Three things that act on a breaker's opening lever need a support above it: opening spring, damper and stop. Coordinates are x to the right of the middle, y back from the cover, z up from the panel's floor.

The lever, with its pivots, swings lengthwise between x -169 and -130. Its top lies at z 238 when open. Above it come:

- an M10 rod at x -155.7, y 225.5, whose 40 mm spring stands at z 262 and presses down with 510 to 850 N;
- an M10 stop screw at x -140, y 191;
- a damper, threaded M20x1.5 and held by two nuts, at x -140, y 161. It takes up to 25 J in 11 mm, so 2.3 kN upward on average.

Stop and damper must be adjustable in height.

The case floor lies at z 161. M8 bolts come up through it at x -206 and -80, y 162 and 230. Keep within x -246 to -64 and y 139 to 255.

Indoors, 10,000 operations, 1,500 a year.

The lever has to pass underneath from front to rear, which suggests a hat section: a top at z 262, two legs, and two feet turned outward on the floor. The legs leave 76 mm between them.

It is cut by laser from 4.76 mm S355, folded and zinc-plated. The damper's push bends the top most where its hole and the stop's lie in one line. Taken as a beam on the two legs, 81 mm apart, that is 2,300 x 81 / 4 = 47 N m on 73.5 mm of remaining width, or 170 MPa. This steel needs a wide bend, so the inside radius is 7 mm.

The damper's hole is 20.5 mm, clear of its thread, so its two nuts set the height. The stop's 14 mm hole takes a clinch nut, in which the screw is adjusted. The spring's rod slides through 10.4 mm.

The feet reach out 34 mm. Their holes, for M8 clinch nuts, lie near the bends and are drilled after folding.

CAD program (build123d, mm):

```python
"""Bridge. Carries the opening spring, the damper and the open stop."""

from math import atan2, cos, degrees, radians, sin, tan
from build123d import *

def polar(radius, angle, centre=(0, 0)):
    return centre[0] + radius * cos(radians(angle)), centre[1] + radius * sin(radians(angle))


def heading(start, end):
    return degrees(atan2(end[1] - start[1], end[0] - start[0]))


def grid(us, vs):
    return [(u, v) for u in us for v in vs]


CENTRE = (0, 0)
T_CASE = 3.04
T_PLATE = 4.76
T_CRANK = 19.05
END_PLAY = 0.1
HARD_BEND = 7
CLINCH = {4: (7.9, 2, 5.4, 0.9), 5: (8.7, 2, 6.4, 0.9), 6: (11, 4, 8.7, 0.9), 8: (12.7, 5.5, 10.5, 1.4), 10: (17.4, 7.5, 14, 2.2)}  # body, height, shank, shank length
TRUCK_TOP = 158
FLOOR = TRUCK_TOP + T_CASE
WEB_IN = 112
BRIDGE_X, BRIDGE_Y, BRIDGE_TOP, BRIDGE_FOOT = (-186, -100), (141, 249), 262, 34
BRIDGE_BOLTS = grid((BRIDGE_X[0] - 20, BRIDGE_X[1] + 20), (162, 230))
MAIN = (320, 208)
MAIN_SWING = 12
OPEN = -MAIN_SWING / 2
BIG_BEARING = (30, 55, 13)
HOUSING_LIP = 2
RING = 3.5
HOUSING_L = HOUSING_LIP + BIG_BEARING[2]
MAIN_STACK = WEB_IN + HOUSING_L + RING
SIDE_X = -MAIN_STACK - T_CRANK
OPENING_ARM = 95
STOP_ARM = 129
DAMPER_ARM = 159
OPENING_PIN = polar(OPENING_ARM, 180 + OPEN, MAIN)
EYE_W = 12
OPENING = (SIDE_X - END_PLAY - EYE_W / 2, OPENING_PIN[0])
STOP, DAMPER = [(SIDE_X + T_CRANK / 2, MAIN[0] - arm) for arm in (STOP_ARM, DAMPER_ARM)]
THROUGH = 1000


def outline(*corners):
    """A face within corners (u, v) or (u, v, radius)."""
    turns = []
    for before, corner, after in zip(corners[-1:] + corners[:-1], corners, corners[1:] + corners[:1]):
        point = Vector(corner[:2])
        if len(corner) == 2 or not corner[2]:
            turns.append([point])
            continue
        back, on = (Vector(before[:2]) - point).normalized(), (Vector(after[:2]) - point).normalized()
        half = radians(back.get_angle(on)) / 2
        run, rise = corner[2] / tan(half), corner[2] / sin(half) - corner[2]
        turns.append([point + back * run, point + (back + on).normalized() * rise, point + on * run])
    edges = []
    for turn, following in zip(turns, turns[1:] + turns[:1]):
        if len(turn) == 3:
            edges.append(Edge.make_three_point_arc(*turn))
        if (following[0] - turn[-1]).length > 1e-6:
            edges.append(Edge.make_line(turn[-1], following[0]))
    return Face(Wire(edges))


def disc(diameter, centre=CENTRE):
    return Face(Wire.make_circle(diameter / 2, Plane((*centre, 0))))


def skins(path, thickness, radius):
    """The corners of both faces of a folded sheet that lies to the left of path; a corner (u, v, radius) has an inside radius of its own."""
    ways = [heading(a, b) for a, b in zip(path, path[1:])]
    near, far = [], []
    for corner, before, after in zip(path, ways[:1] + ways, ways + ways[-1:]):
        point, inside = corner[:2], corner[2] if len(corner) > 2 else radius
        turn = (after - before + 180) % 360 - 180
        radii = (0, 0) if not turn else (inside + thickness, inside) if turn > 0 else (inside, inside + thickness)
        near.append((*point, radii[0]))
        far.append((*polar(thickness / cos(radians(turn / 2)), before + turn / 2 + 90, point), radii[1]))
    return near, far


def folded(path, thickness, radius=None):
    """The section of a folded sheet; the inside radius is one thickness unless given."""
    near, far = skins(path, thickness, radius or thickness)
    return outline(*near, *far[::-1])


def pad(faces, start, end, plane=Plane.XY, mode=Mode.ADD):
    """Sketches faces on a main plane and extrudes them between two values of the third coordinate."""
    way = Vector([abs(value) for value in plane.z_dir])
    with BuildSketch(Plane(way * min(start, end), plane.x_dir, plane.z_dir)) as profile:
        for face in faces if isinstance(faces, list) else [faces]:
            add(face)
    extrude(profile.sketch, abs(end - start), dir=way, mode=mode)


def pocket(faces, start=-THROUGH, end=THROUGH, plane=Plane.XY):
    pad(faces, start, end, plane, Mode.SUBTRACT)


def drill(diameter, centres=(CENTRE,), start=-THROUGH, end=THROUGH, plane=Plane.XY):
    pocket(Sketch([disc(diameter, centre) for centre in centres]), start, end, plane)


(left, right), foot = BRIDGE_X, FLOOR + T_PLATE
with BuildPart() as bridge:
    pad(folded([(right + BRIDGE_FOOT, foot), (right, foot), (right, BRIDGE_TOP), (left, BRIDGE_TOP), (left, foot), (left - BRIDGE_FOOT, foot)], T_PLATE, HARD_BEND),
        *BRIDGE_Y, Plane.XZ)
    drill(CLINCH[8][2], BRIDGE_BOLTS)
    drill(20.5, [DAMPER])
    drill(CLINCH[10][2], [STOP])
    drill(10.4, [OPENING])

result = bridge.part
```
